On the outlet side of a small cooling fan, the motor's bearing tube ends in an open hole. A label should close it against dust.
- Surface: a flat plastic face, 31.9 mm across.
- Hole: 8.1 mm, in the middle of that face. The metal tube inside ends 0.2 mm below the surface, and the turning shaft 1.2 mm below.
- A wire channel and a slit begin 11 mm from the centre and run outward. They need not be covered.
- Air at 35 °C blows past the face's edge for five years.
- Nothing may stand more than 0.5 mm above the face.
- 50,000 a year, stuck on by hand in any rotation.

A round label needs no aligning, so it can go on at any angle. At 26 mm across it leaves about 3 mm of the face free all round. That lets it sit a little off centre without its edge reaching the air stream, where it could lift.

The ring outside the hole has 26² - 8.1² times π/4, about 480 mm², to stick to, less the small part that lies over the wire channel and slit.

White PET film 0.1 mm thick is stiff enough to span an 8.1 mm hole without sagging onto the shaft, takes print, and stays well inside the height limit. It is cut from roll stock with a steel-rule die. The shape is a plain disc.

CAD program (OpenSCAD, mm):

```openscad
// Hub label.

$fn = 96;

label_t = 0.1;
hub_label_d = 26;

cylinder(h = label_t, d = hub_label_d);
```
